This floor closes the underside of a robot's fogging unit and carries all that is in it, where disinfectant may drip; 1,500 a year. Take the centre as origin, y rearward. A housing, 364 × 334 mm inside at the bottom and leaning in by 1°, drops over the floor; its M4 screw holes are at y = ±110 on both flanks, 17 mm above its lower edge, which lies 2 mm under the floor. Four basin legs above and four feet below meet at (±140, ±126) with M5 screws and 50 N each. A board needs supports at (±50, -90 ± 30), two power units M4 fixings at (30 ± 66, 112 ± 22) and (-115 ± 43, -25 ± 25). Round connectors of 20 and 16 mm sit at (-100, 104) and (-56, 112). A 14 mm drain and a 16 mm overflow pass at (85, 58) and (109, 24).

Dripping disinfectant rules out painted steel, whose cut edges and threads would rust first. The floor is 2 mm stainless sheet, laser cut, bent and passivated.

Each basin leg stands right over a foot, so the liquid's weight goes straight through and hardly bends the sheet. That is why 2 mm is enough.

Four flanges, 25 mm high, stiffen the edges. They lean in by 1° with the housing, and leave it almost 0.7 mm of play a side. Bends and a moulding of this size scatter by several tenths, and on a 1° taper every 0.1 mm too much holds the housing up by almost 6 mm. A floor 0.6 mm larger on every side would leave less than 0.07 mm, and the housing could jam. So the floor measures 362.6 × 332.6 mm over the flanges, and the housing screws draw the flanks in. The side flanges carry clinch nuts for the housing screws, so one person can fit it from outside. The corners are left open between the flanges, which avoids drawn corners.

Both pipe holes are 20 mm. The gaps of 2 and 3 mm round the pipes let drips run out and not collect under the electronics. Board and power units get pressed-in standoffs and nuts, so nothing needs a spanner from below.

The part in OpenSCAD (millimetres):

```openscad
/* Box floor. Its four flanges lean in with the housing's walls. The bay drains round the two pipes. */

$fn = 96;
eps = 0.1;

SIDES = [1, -1];
WALL = 3;  // of the large mouldings
DRAFT = 1;
CLEAR_5 = 5.5;  // clearance hole
STANDOFF_HOLE = 4.2;
CLINCH_HOLE_4 = 5.4;

// The four corners at plus and minus x and y.
function grid(x, y, centre = [0, 0]) = [for (j = SIDES, i = SIDES) centre + [i * x, j * y]];

OVERFLOW_AT = [109, 24];
BOX_HALF_W = 185;
BOX_HALF_L = 170;
BOX_Z = 343;
BOX_EDGE = 16;
FLOOR_Z = 345;
FLOOR_T = 2;
SKIRT_SCREW = 17;
SIDE_SCREWS = [110, -110];
FEET = grid(140, 126);
POWER_SOCKET = [-100, 104];
SIGNAL_SOCKET = [-56, 112];
GX16 = 16;
GX20 = 20;
MIST_AT = [0, -90];
MIST_HOLES = grid(50, 30, MIST_AT);
GENERATOR_AT = [30, 112];
GENERATOR_HOLES = grid(66, 22, GENERATOR_AT);
CONVERTER_AT = [-115, -25];
CONVERTER_HOLES = grid(43, 25, CONVERTER_AT);
DRAIN_D = 16;
DRAIN_AT = [85, 58];

BAY_UNIT_SCREWS = concat(GENERATOR_HOLES, CONVERTER_HOLES);

HOUSING_PLAY = 0.7;  // a side, at the housing's lower edge; it takes up the scatter of the bends and the moulding
half_w = BOX_HALF_W - WALL - HOUSING_PLAY;
half_l = BOX_HALF_L - WALL - HOUSING_PLAY;
lips = [[0, half_l, 310], [90, half_w, 280], [180, half_l, 310], [270, half_w, 280]];  // angle, reach, span

// A rectangle with round corners.
module oblong(width, height, radius) {
    offset(r = radius) square([width - 2 * radius, height - 2 * radius], center = true);
}

// The section of a flange and its bend; the outside of the bend has a radius of 2 t.
module lip_section(height, t, lean) {
    bend = [2 * t * (1 + sin(lean)) / cos(lean), 2 * t];
    top = [height * tan(lean), height];
    steps = 24;
    angles = [for (i = [0:steps]) 180 - lean + (90 + lean) * i / steps];
    polygon(concat(
        [top],
        [for (a = angles) bend + 2 * t * [cos(a), sin(a)]],
        [[4 * t, 0], [4 * t, t]],
        [for (i = [steps:-1:0]) bend + t * [cos(angles[i]), sin(angles[i])]],
        [top + t * [cos(lean), -sin(lean)]]
    ));
}

// A flange bent up from a sheet whose underside is z = 0. It runs along X; its outside meets the underside at y = 0 and the sheet lies toward +Y.
module lip(length, height, t, angle = 90, corner = 5) {
    lean = angle - 90;
    difference() {
        rotate([90, 0, 90])
            linear_extrude(length, center = true) lip_section(height, t, lean);
        // round the two upper corners, square to the leaning flange
        for (side = [0, 1])
            mirror([side, 0, 0])
                rotate([-lean, 0, 0])
                    translate([length / 2 - corner, t / 2, height / cos(lean) - corner])
                        difference() {
                            translate([0, -t, 0]) cube([corner + eps, 2 * t, corner + eps]);
                            rotate([90, 0, 0]) cylinder(r = corner, h = 3 * t, center = true);
                        }
    }
}

module holes(places, d) {
    for (p = places)
        translate(p) cylinder(d = d, h = 4 * FLOOR_T, center = true);
}

// on the housing's outside
module housing_screws() {
    for (a = [0, 180], y = SIDE_SCREWS)
        rotate(a)
            translate([BOX_HALF_W, 0, BOX_Z - FLOOR_Z])
                rotate([0, -DRAFT, 0])
                    translate([0, y, SKIRT_SCREW])
                        rotate([0, 90, 0]) cylinder(d = CLINCH_HOLE_4, h = 16, center = true);
}

difference() {
    union() {
        difference() {
            linear_extrude(FLOOR_T) oblong(2 * half_w, 2 * half_l, BOX_EDGE);
            for (l = lips)
                rotate(l[0]) translate([0, -l[1], 0])
                    cube([l[2] + 2 * FLOOR_T, 6 * FLOOR_T, 3 * FLOOR_T], center = true);
        }
        for (l = lips)
            rotate(l[0]) translate([0, -l[1], 0])
                lip(l[2], 25, FLOOR_T, 90 + DRAFT);
    }
    holes(FEET, CLEAR_5);
    holes([POWER_SOCKET], GX20 + 0.3);
    holes([SIGNAL_SOCKET], GX16 + 0.3);
    holes([DRAIN_AT, OVERFLOW_AT], DRAIN_D + 4);
    holes(MIST_HOLES, STANDOFF_HOLE);
    holes(BAY_UNIT_SCREWS, CLINCH_HOLE_4);
    housing_screws();
}
```
